The customer's gripper bolts to this part, which turns on the last reducer of a washed-down robot arm. Datum: the reducer's output face, z = 0, with z outward and angles from the customer's pin hole.

- Tool side: ISO 9409-1-31.5-4-M5, face at z = 10, pilot 40 mm and 6 long, recess 20 mm, 5 mm pin hole.
- Reducer: 18 mm spigot, 1.5 high. On a 31.5 mm circle it has six M3 threads at 75, 105, 165, 195, 255 and 285°, and two 3 mm dowels, 3.5 proud, at ±22.5°. Its boss is 38 mm across; the fixed housing lies at z = −2.
- A fixed lip seal runs on 46 mm, from z = −1.5 to 2.

Nothing may stand above the tool face. Peak torque is 23 N m, and 210 N acts up to 120 mm ahead of the face. Jets and cleaning agents reach it, with oil behind. 800 a year.

Paint would wear off under grippers and under a seal lip, so the flange is unpainted 316, turned from bar, drilled from both sides and blackened.

The seal sits lower than the reducer's face. The 46 mm track therefore runs down over the boss as a skirt to z = −1.6, 0.4 clear of the fixed housing.

The reducer's screws share the 31.5 mm circle with the customer's threads and fit between them. They lead from wet to oil, so each gets a sealing washer. Washer and head take 4.2 mm; with counterbores 4.7 deep the heads end 0.5 under the tool face. The M5 and pin holes are blind, and a 4.2 mm web closes the middle, so nothing else can leak.

If the two dowels alone took the peak torque, each would carry 23/0.0315 = 730 N, or 103 MPa in 3 mm steel; the spigot takes their side thrust. The screws' grip comes on top.

The model, in CadQuery:

```python
"""Tool flange."""

import math
import cadquery as cq

FLANGE_FACE = 80  # wrist centre to the tool face
PIN_FIT = 0.02  # a dowel's hole is reamed so much under on its tight side and over on its loose side
LEAD = 0.5  # lead-in chamfer of seats
PITCH = {5: 0.8}
CLEAR = {3: 3.4}

BOSS_D = 38  # output boss; here the lip seal runs on the flange's skirt round it
SPIGOT_D, SPIGOT = 18, 1.5
DOWEL_D = 3

J6_FACE = 70
J6_SEAL = (46, 58, 3.5)
FLANGE_PILOT, FLANGE_RECESS, FLANGE_CIRCLE, FLANGE_PIN = 40, 20, 31.5, 5  # ISO 9409-1-31.5-4-M5
FLANGE_SCREWS, FLANGE_DOWELS = (75, 105, 165, 195, 255, 285), (-22.5, 22.5)  # degrees from the pin hole


def polar(r, degrees):
    return r * math.cos(math.radians(degrees)), r * math.sin(math.radians(degrees))


def drill(d, depth, angle=140):
    """A drill that points down from the origin, full size to depth."""
    r = d / 2
    tip = depth + r / math.tan(math.radians(angle / 2))
    return (
        cq.Workplane("XZ")
        .polyline([(0, -tip), (r, -depth), (r, 0.2), (0, 0.2)])
        .close()
        .revolve(360, (0, 0), (0, 1))
        .val()
    )


FLANGE_T, FLANGE_SEAT, FLANGE_SKIRT = FLANGE_FACE - J6_FACE, 5.3, 1.6  # z = 0 lies on the J6 output; the seal's track runs on over the skirt
FLANGE_STEP = FLANGE_T - 6  # the pilot is 6 long, ISO 9409-1
FLANGE_PROFILE = [
    (0, SPIGOT + 0.3),
    (SPIGOT_D / 2, SPIGOT + 0.3),
    (SPIGOT_D / 2, LEAD),
    (SPIGOT_D / 2 + LEAD, 0),
    (BOSS_D / 2 + 0.5, 0),
    (BOSS_D / 2 + 0.5, -FLANGE_SKIRT),
    (J6_SEAL[0] / 2, -FLANGE_SKIRT),
    (J6_SEAL[0] / 2, FLANGE_STEP - 1),
    (J6_SEAL[0] / 2 - LEAD, FLANGE_STEP),
    (FLANGE_PILOT / 2, FLANGE_STEP),
    (FLANGE_PILOT / 2, FLANGE_T - LEAD),
    (FLANGE_PILOT / 2 - LEAD, FLANGE_T),
    (FLANGE_RECESS / 2 + LEAD, FLANGE_T),
    (FLANGE_RECESS / 2, FLANGE_T - LEAD),
    (FLANGE_RECESS / 2, FLANGE_T - 4),
    (0, FLANGE_T - 4),
]
FLANGE_BOLTS, FLANGE_PINS = [[polar(FLANGE_CIRCLE / 2, a) for a in angles] for angles in (FLANGE_SCREWS, FLANGE_DOWELS)]
FLANGE_TAPS = [polar(FLANGE_CIRCLE / 2, a) for a in (45, 135, 225, 315)]

blank = cq.Workplane("XZ").polyline(FLANGE_PROFILE).close().revolve(360, (0, 0), (0, 1))

# tapped holes: full thread to depth and drilled two pitches deeper
tap_drill = drill(4.2, 6.5 + 2 * PITCH[5])
pin_drill = drill(FLANGE_PIN, 6.5)
dowel_drill = drill(DOWEL_D + PIN_FIT, 4.2)

result = (
    blank.copyWorkplane(cq.Workplane("XY", origin=(0, 0, FLANGE_T)))
    .pushPoints(FLANGE_TAPS)  # ISO 9409-1-31.5-4-M5
    .hole(5, 6.5)
    .pushPoints(FLANGE_TAPS)
    .cutEach(lambda loc: tap_drill.moved(loc), True)
    .pushPoints([(FLANGE_CIRCLE / 2, 0)])
    .cutEach(lambda loc: pin_drill.moved(loc), True)
    .pushPoints(FLANGE_BOLTS)
    .cboreHole(CLEAR[3], 6.6, FLANGE_T - FLANGE_SEAT)
    .copyWorkplane(cq.Workplane(cq.Plane((0, 0, 0), (1, 0, 0), (0, 0, -1))))
    .pushPoints(FLANGE_PINS)
    .cutEach(lambda loc: dowel_drill.moved(loc), True)
)
```
